For a small servo, 100,000 a year, design the rotating output: geared in below, horn on top, 0.72 N m in a stall, at most 2 g. Heights are from the screw heads on which the servo stands, 0.5 mm below its case.

An 11-tooth steel pinion (module 0.3, 25 degrees, shift 0.6) stands 6.6 mm away, up to z = 26.5; the reduction is about 2.9. Its own 9.8 mm wheel turns at z = 20 to 22. The output runs in a 6 x 10 x 3 ball bearing, underside z = 26.75, and a 3 x 5 x 3 bush, z = 11.45 to 14.45. The case leaves a 5.16 mm radius round the teeth.

Below, a sensor rotor at z = 6.7 to 10.5 takes a 3 mm D shaft, 2.5 over its flat. A well, 4.35 mm in radius with its floor at z = 14.35, must stop the output at ±95 degrees from mid travel; the well's middle points away from the pinion. The horn needs a 25-tooth, 4.9 mm spline ending at z = 33.7, and M2.5 screws 4 to 6 mm long, with 0.8 mm of horn between their heads and the spline's end.

In steel this shape would weigh about 4.7 g; in 7075-T6 it weighs 1.7 g. The price is flank pressure, an estimated 1,130 MPa in a stall, so repeated stalls dent the teeth. I therefore fill the room: 32 teeth, 10.16 mm over the tips and 4.3 mm wide.

It is turned from bar in one piece. The drum under the wheel, 8.4 mm across, is smaller than the tooth roots, so the hob runs clear. The drum is then milled to a web 3.1 mm wide. That web passes the neighbouring 9.8 mm wheel by about 0.12 mm at the end stops, stiffens the stem, and its lower end is the stop lug.

A groove under the spline lets the broach run out. The M2.5 thread is 5.9 mm deep. A flat 1 mm off the axis sets the sensor's angle. Clear anodising adds 0.01 mm to each diameter, so the journals are cut to 5.992 and 2.97 mm and finish at 6.002 and 2.98 mm: a light press in the bearing, free in the bush.

CAD program (CadQuery, mm):

```python
"""Output gear."""

import cadquery as cq
from math import acos, cos, degrees, hypot, pi, radians, sin, sqrt, tan

LEAD_IN = 0.3


class Gear:
    """Involute spur teeth; topping is taken off the outside diameter, thinning off each tooth for the backlash."""

    def __init__(self, module, teeth, shift, topping=0, angle=20, thinning=0.015):
        self.module, self.teeth, self.shift = module, teeth, shift
        self.angle, self.thinning = angle, thinning
        self.pitch_d = module * teeth
        self.tip_d = self.pitch_d + 2 * module * (1 + shift) - topping
        self.root_d = self.pitch_d - 2 * module * (1.25 - shift)


ANODISE = 0.01
OUTPUT_WHEEL = Gear(0.3, 32, -0.075, 0, 25, 0.015 + ANODISE)
ROOT_FILLET = 0.3
SPLINE_TEETH, SPLINE_D, SPLINE_ROOT_D, SPLINE_LAND = 25, 4.9, 4.3, 0.1
SPLINE_L, TIP_Z, TIP_CHAMFER = 3.1, 33.7, (0.3, 0.5)
THREAD_D, THREAD_PITCH, THREAD_L, THREAD_SINK_D, DRILL_L = 2.5, 0.45, 5.9, 2.9, 6.8
OUTPUT_Z, OUTPUT_T, COLLAR_D, RELIEF_D, RELIEF_W = 22.3, 4.3, 6.8, 4.2, 0.4
STEM_Z, FLAT_X, FLAT_L = 7.6, 1, 3.3  # the 3 x 2.5 D shaft of hollow-shaft potentiometers
LUG_R = 4.2
LUG_W = 3.1
LUG_Z = 14.5
UPPER_BEARING, LOWER_BUSH = (6, 10, 3), (3, 5, 3)  # bore, outside, width
UPPER_BEARING_Z = 26.75
JOURNAL_GRIP = 0.002
JOURNAL_PLAY = 0.02


def up(z):
    return cq.Workplane("XY", origin=(0, 0, z))


def polar(r, angle):
    return r * cos(radians(angle)), r * sin(radians(angle))


def half_tooth(gear, d):
    """Half the angle that a tooth takes at diameter d."""
    involute = lambda a: tan(a) - a
    alpha = radians(gear.angle)
    thickness = gear.module * (pi / 2 + 2 * gear.shift * tan(alpha)) - gear.thinning
    return degrees(thickness / gear.pitch_d + involute(alpha) - involute(acos(min(gear.pitch_d * cos(alpha) / d, 1))))


def toothed(plane, gear, tip_d):
    """The outline of a gear with rounded roots and a tooth on +x, drawn on a workplane."""
    step, r, root_r = 360 / gear.teeth, ROOT_FILLET * gear.module, gear.root_d / 2
    base_d, centre_d = gear.pitch_d * cos(radians(gear.angle)), gear.root_d + 2 * r
    # the fillet meets the involute
    blend_d = hypot(base_d, sqrt(centre_d ** 2 - base_d ** 2) - 2 * r)
    root_angle = half_tooth(gear, centre_d) + degrees(2 * r / base_d)
    flank = [blend_d + (tip_d - blend_d) * (i / 5) ** 2 for i in range(6)]
    outline = plane.moveTo(*polar(root_r, -root_angle))
    for k in range(gear.teeth):
        at = lambda d, side: polar(d / 2, k * step + side * half_tooth(gear, d))
        outline = (
            outline.radiusArc(at(blend_d, -1), r)
            .spline([at(d, -1) for d in flank[1:]], includeCurrent=True)
            .threePointArc(at(tip_d, 0), at(tip_d, 1))
            .spline([at(d, 1) for d in reversed(flank[:-1])], includeCurrent=True)
            .radiusArc(polar(root_r, k * step + root_angle), r)
            .threePointArc(polar(root_r, (k + 0.5) * step), polar(root_r, (k + 1) * step - root_angle))
        )
    return outline.close()


def serration(tip_d, root_d):
    """The corners of the spline's straight flanks between two diameters, four to a tooth, with a tooth on +x."""
    step = 360 / SPLINE_TEETH
    at_tip, at_root = degrees(SPLINE_LAND / SPLINE_D), step / 2 - degrees(SPLINE_LAND / SPLINE_ROOT_D)
    half = lambda d: at_tip + (at_root - at_tip) * (SPLINE_D - d) / (SPLINE_D - SPLINE_ROOT_D)
    return [polar(d / 2, k * step + side * half(d)) for k in range(SPLINE_TEETH) for d, side in ((root_d, -1), (tip_d, -1), (tip_d, 1), (root_d, 1))]


def turned(profile):
    """A solid of revolution about z from its (diameter, z) corners."""
    return cq.Workplane("XZ").polyline([(d / 2, z) for d, z in profile]).close().revolve(360, (0, 0, 0), (0, 1, 0))


def output_profile():
    """The turned outline of the output gear, (diameter, z): the stem's side up to the wheel, and the spline's side on from there."""
    lower, upper, wheel = LOWER_BUSH[0] - JOURNAL_PLAY - ANODISE, UPPER_BEARING[0] + JOURNAL_GRIP - ANODISE, OUTPUT_WHEEL.tip_d
    face_z, shoulder_z = OUTPUT_Z + OUTPUT_T, TIP_Z - SPLINE_L - RELIEF_W
    return ([(lower - 2 * LEAD_IN, STEM_Z), (lower, STEM_Z + 2 * LEAD_IN), (lower, LUG_Z), (2 * LUG_R, LUG_Z), (2 * LUG_R, OUTPUT_Z), (wheel, OUTPUT_Z)],
            [(wheel, face_z), (COLLAR_D, face_z), (COLLAR_D, UPPER_BEARING_Z), (upper, UPPER_BEARING_Z), (upper, shoulder_z - LEAD_IN), (upper - 2 * LEAD_IN, shoulder_z),
             (SPLINE_D, shoulder_z), (SPLINE_D, TIP_Z - TIP_CHAMFER[1]), (SPLINE_D - 2 * TIP_CHAMFER[0], TIP_Z)])


stem_side, spline_side = output_profile()
gear = turned([(0, STEM_Z), *stem_side, *spline_side, (0, TIP_Z)])
gear = gear.cut(toothed(up(OUTPUT_Z).circle(OUTPUT_WHEEL.tip_d), OUTPUT_WHEEL, OUTPUT_WHEEL.tip_d + 0.02).extrude(OUTPUT_T))

# The spline, and under it the groove in which its broach runs out
gear = gear.cut(
    up(TIP_Z - SPLINE_L).circle(SPLINE_D).polyline(serration(SPLINE_D + 0.04, SPLINE_ROOT_D)).close().extrude(SPLINE_L)
)
gear = gear.cut(up(TIP_Z - SPLINE_L).circle(SPLINE_D).circle(RELIEF_D / 2).extrude(-RELIEF_W))

# The drum under the wheel is milled to a web that passes the steel pinion's own wheel, stiffens the stem and is the stop lug
web = up(LUG_Z).center(LUG_R / 2, 0).slot2D(LUG_R + LUG_W, LUG_W).extrude(OUTPUT_Z - LUG_Z)
gear = gear.cut(up(LUG_Z).circle(LUG_R + 0.5).extrude(OUTPUT_Z - LUG_Z).cut(web))

# Flat for the potentiometer's rotor, on the lug's side
gear = gear.cut(
    cq.Workplane("XY", origin=(FLAT_X, 0, STEM_Z)).box(LUG_W, LUG_W, FLAT_L, centered=(False, True, False))
)

# M2.5 for the horn screw that goes in once the linkage is set
core, sink = THREAD_D - THREAD_PITCH, (THREAD_SINK_D - THREAD_D) / 2
gear = gear.cut(turned([(0, TIP_Z), (THREAD_SINK_D, TIP_Z), (THREAD_D, TIP_Z - sink), (THREAD_D, TIP_Z - THREAD_L), (core, TIP_Z - THREAD_L),
                        (core, TIP_Z - DRILL_L), (0, TIP_Z - DRILL_L - core / 2 * tan(radians(20)))]))

result = gear
```
